- Front shell of a dry underwater motor pod: it carries the thrust bearing, shaft seals and the rods of a duct.
- Datum: seam with the barrel, forward positive.
- Barrel: 69 outside; spigot 10 long, pilot 64.9 with O-ring, then M64 × 0.75.
- Stator end turns: between diameters 41 and 55, up to 16.5.
- Stator stack, 60 across, and rotor, 38 across: both up to 11.5.
- Bearing: 26 × 8, from 15 to 23; 201 N rearward; up to 229 N forward in reverse, with the rear bearing's spring.
- Two lip seals and a spacer: 20 across, from 33.4 to 45.4, on a 12 sleeve.
- Seal retainer: M22 × 0.75, 4.6 thick.
- Propeller hub: 21 across, starts at 51.
- Four rods, 90° apart, leaning 23° forward of radial; axes meet at 22.3. Each is 6 across to 19.5 from there, then an M4 stud 6 long. Worst side load: 128 N, 38.6 outside the surface.
- Sea water, 3 bar; 300 a year.

Water must flow smoothly from a 69 barrel to a 21 hub, so the outside is two tangent arcs ending at 24. I turn it from 6061 bar and bore the bearing seat with the pilot that centres it.

The bearing goes in from the seam side against a shoulder, and a circlip holds it. Rearward thrust lands on the circlip: 201 N on about 50 mm² of groove wall is 4 MPa. The bearing's boss, 33 across, reaches into the ring of end turns, and a well milled to 18 clears them by 1.5.

The rod sockets are cut at 23° and are blind, so none can leak into the dry room; at least 1.8 of metal remains. Each takes the plain bar 6 deep, because the stud alone would bend. The worst load, 4.9 N·m, presses the socket's mouth with about 150 MPa, below the yield of T6. The wet surface is hard anodised.

The model, in CadQuery:

```python
"""Nose. The solid's origin lies on the seam, but names that end in _Z are heights from a point 59 behind it."""

import math
import cadquery as cq

POD_D = 69
NOSE_Z = 59
SHOULDER_Z = 64
NOSE_TIP_Z = 109
NOSE_SEAM = 0.1
NOSE_KNEE, NOSE_TIP_D = (28.6, 83.5), 24  # the shoulder's arc runs into the cone's arc at the knee
RELIEF_W = 1.1
SHELL_PILOT_D = 65
SHELL_THREAD_D = 64
SHELL_PILOT_L = 4.2
SHELL_SPIGOT_L = 10
NOSE_ROOM_D, NOSE_BOSS_D, NOSE_BOSS_Z, NOSE_FLOOR_Z = 62, 33, 71.5, 77  # the bearing's boss stands inside the end turns
NOSE_BEARING, NOSE_BEARING_Z = (10, 26, 8), 74  # bore, outside, width
BORE_CLIP_GROOVE = (27.2, 1.3)
SHIELD_ROOM_D, SHIELD_ROOM_L, PASSAGE_D = 22, 0.4, 13
SEAL_D = 20
SEAL_W = 5
SEAL_Z = 92.4
SPACER_L = 2
RETAINER_Z = SEAL_Z + 2 * SEAL_W + SPACER_L
RETAINER_D = 22
TRACK_Z = NOSE_BEARING_Z + NOSE_BEARING[2]
STRUTS = 4
STRUT_LEAN = 23
STRUT_APEX_Z = 81.3
STRUT_FOOT = 19.5
STRUT_SOCKET_D, STRUT_SOCKET_L = 6.05, 7  # the plain bar stands a diameter deep in the nose, so that the stud bears no bending
STRUT_THREAD = 4
STRUT_PITCH = 0.7
FOOT_TAP_DEPTH = 7.1
FOOT_DRILL_DEPTH = 8.2
WELL_D = 57
LEAD_IN = 0.4


def band(d1, d2, z, width):
    """A groove or ring between two diameters, from z upward."""
    return cq.Workplane("XY", origin=(0, 0, z - NOSE_Z)).circle(d2 / 2).circle(d1 / 2).extrude(width)


def inner_relief(thread_d, z):
    return band(thread_d - 0.4, thread_d + 0.2, z, RELIEF_W)


def drill_point(d):
    """The length of a 140 degree drill's point."""
    return d / 2 / math.tan(math.radians(70))


def tap_drill(d, pitch):
    return round(d - pitch + 0.01, 1)


def strut_hole():
    """What a strut's socket and its blind tapped hole take away, along +Z from the apex."""
    core = tap_drill(STRUT_THREAD, STRUT_PITCH)
    corners = [
        (0, STRUT_SOCKET_L), (STRUT_SOCKET_D, STRUT_SOCKET_L), (STRUT_SOCKET_D, 0), (STRUT_THREAD, 0),
        (STRUT_THREAD, -FOOT_TAP_DEPTH), (core, -FOOT_TAP_DEPTH), (core, -FOOT_DRILL_DEPTH),
        (0, -FOOT_DRILL_DEPTH - drill_point(core)),
    ]
    return (
        cq.Workplane("XZ", origin=(0, 0, STRUT_FOOT))
        .polyline([(d / 2, z) for d, z in corners])
        .close()
        .revolve(360, (0, 0, 0), (0, 1, 0))
    )


NOSE_THREAD_Z = (NOSE_Z + SHELL_PILOT_L + 0.5, NOSE_Z + SHELL_SPIGOT_L)

inside = [
    (NOSE_TIP_D, NOSE_TIP_Z),
    (RETAINER_D, NOSE_TIP_Z), (RETAINER_D, RETAINER_Z),
    (SEAL_D + 2 * LEAD_IN, RETAINER_Z), (SEAL_D, RETAINER_Z - LEAD_IN), (SEAL_D, SEAL_Z), (PASSAGE_D, SEAL_Z),
    (PASSAGE_D, TRACK_Z + SHIELD_ROOM_L), (SHIELD_ROOM_D, TRACK_Z + SHIELD_ROOM_L), (SHIELD_ROOM_D, TRACK_Z),
    (NOSE_BEARING[1], TRACK_Z), (NOSE_BEARING[1], NOSE_BOSS_Z + LEAD_IN), (NOSE_BEARING[1] + 2 * LEAD_IN, NOSE_BOSS_Z),
    (NOSE_ROOM_D, NOSE_BOSS_Z),
    (NOSE_ROOM_D, NOSE_THREAD_Z[1] + RELIEF_W), (SHELL_THREAD_D, NOSE_THREAD_Z[1] + RELIEF_W),
    (SHELL_THREAD_D, NOSE_THREAD_Z[0]), (SHELL_PILOT_D, NOSE_THREAD_Z[0]),
    (SHELL_PILOT_D, NOSE_Z + LEAD_IN), (SHELL_PILOT_D + 2 * LEAD_IN, NOSE_Z),
]

# half section, in which x is the radius and y the height
profile = (
    cq.Workplane("XZ", origin=(0, 0, -NOSE_Z))
    .moveTo(POD_D / 2 - NOSE_SEAM, NOSE_Z)
    .lineTo(POD_D / 2, NOSE_Z + NOSE_SEAM)
    .lineTo(POD_D / 2, SHOULDER_Z)
    .tangentArcPoint(NOSE_KNEE, relative=False)
    .tangentArcPoint((NOSE_TIP_D / 2, NOSE_TIP_Z), relative=False)
)
for d, z in inside[1:]:
    profile = profile.lineTo(d / 2, z)

groove_d, groove_w = BORE_CLIP_GROOVE
nose = (
    profile.close()
    .revolve(360, (0, 0, 0), (0, 1, 0))
    .cut(inner_relief(SHELL_THREAD_D, NOSE_THREAD_Z[1]))
    .cut(inner_relief(RETAINER_D, RETAINER_Z))
    .cut(band(SEAL_D, groove_d, NOSE_BEARING_Z - groove_w, groove_w))
    .cut(band(NOSE_BOSS_D, WELL_D, NOSE_BOSS_Z, NOSE_FLOOR_Z - NOSE_BOSS_Z))  # well for the end turns
)

# blind, so that no strut hole opens into the dry room
leaning_hole = strut_hole().rotate((0, 0, 0), (0, 1, 0), 90 - STRUT_LEAN).translate((0, 0, STRUT_APEX_Z - NOSE_Z))
for k in range(STRUTS):
    nose = nose.cut(leaning_hole.rotate((0, 0, 0), (0, 0, 1), k * 360 / STRUTS))

result = nose
```
